- The front of a tilting camera head on an underwater drone. It guards two glass domes from knocks.
- Datum: the tilt axis at mid-width; distances run ahead.
- Mount: a metal bar whose face is at 96 mm, with M4 threads on the centre line, 35.5 mm above and below.
- Domes: 42 mm across, 48 mm to each side, tips at 120 mm. Their clamp rings are 62 mm across and reach 102 mm.
- Lenses: at 107 mm, each seeing 60° to every side of its axis.
- Covers above and below: radius 129 mm, ending 57.4 mm from mid-height. Their front corners slant: the edges run back from 116 mm ahead, at 69 mm to each side, to 104 mm ahead, at 96 mm to each side. A sonar begins 58 mm up.
- Room: side plates 195 mm apart; fixed parts begin 132 mm from the tilt axis.
- Sea water to 1,000 m. 60 a year.

The domes must not be the first thing to touch a structure. The face therefore stands at 123 mm, 3 mm ahead of their tips. That keeps off walls and long bars; a bolt or pipe end that enters a recess can still strike the glass, so the pilot must keep clear of these. HDPE takes blows without cracking, doesn't corrode and is lighter than water. At 60 a year it is milled from thick sheet, first the back, then the front.

It is 192 mm wide and 114 mm high, which leaves 1.5 mm to each side plate. The upper and lower edges slope back to meet the covers' radius, the ends are cut back as cones to follow the covers' slanted corners, and the front's flat ends 45 mm above and below mid-height. Its corners reach 131.0 mm from the tilt axis and clear the fixed parts by 1 mm. 30 K of warmth on deck takes about 0.2 mm of that, and milling can take as much again. A flat that ended at 47 mm would reach 131.7 mm and leave only 0.3 mm, so its corners could rub.

Each dome has a 48 mm hole, 3 mm clear all round, in a recess that opens to 79 x 82 mm at the front. Seen from the lens, the recess's nearest edge is 38 mm out and 16 mm ahead, or 67°, so the view is free. Pockets of 64 mm in the back clear the clamp rings, and further hollows there are 19 mm deep. Two sunk M4 screws hold the plate through solid posts between these hollows.

CAD program (CadQuery, mm):

```python
"""Faceplate. The origin is on the tilt axis at mid-width; ahead is -y, and z is up."""

import math
import cadquery as cq

CLEAR = {3: 3.4, 4: 4.5, 5: 5.5, 6: 6.6, 8: 9}
COUNTERBORE = {3: 6, 4: 8, 5: 10}
DRUM_R = 129
DRUM_HALF = 96
FACE_HALF, FACE_FLAT, FACE_FRONT, FACE_BACK, FACE_SCREW_Z = 57, 45, -123, -96, 35.5  # the flat's corners clear the fixed parts by 1
FACE_POCKET, FACE_WELL = (9, 70, 35, 53, 19), (26, 56)  # x0, x1, z0, z1, depth; width, height; in the back
FACET_IN = 69
FACET_BACK = -104
EYE_X, EYE_D, RECESS, RECESS_FLOOR, RECESS_Y = 48, 48, (7, 86, 41), 16, -105
RETAINER = (62, 6)
SIDES = (1, -1)  # right, left

SEAM_Y = -math.sqrt(DRUM_R ** 2 - FACE_HALF ** 2)

half, rim = [(FACE_BACK, FACE_HALF), (SEAM_Y, FACE_HALF), (FACE_FRONT, FACE_FLAT)], math.hypot(FACET_BACK, FACE_HALF)
apex = DRUM_R + (DRUM_R - rim) * FACET_IN / (DRUM_HALF - FACET_IN)

face = (
    cq.Workplane("YZ")
    .polyline(half + [(y, -z) for y, z in half[::-1]])
    .close()
    .extrude(DRUM_HALF, both=True)
)
facets = (
    cq.Workplane("XY")
    .polyline([(-DRUM_HALF, 0), (DRUM_HALF, 0), (DRUM_HALF, rim), (0, apex), (-DRUM_HALF, rim)])
    .close()
    .revolve(360, (0, 0, 0), (1, 0, 0))
)
face = face.intersect(facets)

for side in SIDES:
    recess = (
        cq.Workplane("XZ", origin=(side * EYE_X, RECESS_Y, 0))
        .rect(2 * RECESS_FLOOR, 2 * RECESS_FLOOR)
        .workplane(offset=RECESS_Y - FACE_FRONT)
        .center(side * ((RECESS[0] + RECESS[1]) / 2 - EYE_X), 0)
        .rect(RECESS[1] - RECESS[0], 2 * RECESS[2])
        .loft(ruled=True)
    )
    face = face.cut(recess)

face = (
    face.copyWorkplane(cq.Workplane("ZX", origin=(0, FACE_BACK, 0)))
    .pushPoints([(0, side * EYE_X) for side in SIDES])
    .cboreHole(EYE_D, RETAINER[0] + 2, RETAINER[1] + 0.5)  # over the dome's ring
)

x0, x1, z0, z1, deep = FACE_POCKET
pockets = (
    cq.Workplane("XZ", origin=(0, FACE_BACK, 0))
    .rarray(x0 + x1, z0 + z1, 2, 2)
    .rect(x1 - x0, z1 - z0)
    .pushPoints([(0, 0)])
    .rect(*FACE_WELL)
    .extrude(deep)
    .edges("|Y")
    .fillet(6)
)
face = face.cut(pockets)

face = (
    face.copyWorkplane(cq.Workplane("XZ", origin=(0, FACE_FRONT, 0)))
    .pushPoints([(0, up * FACE_SCREW_Z) for up in SIDES])
    .cboreHole(CLEAR[4], COUNTERBORE[4], 10)
)

result = face
```
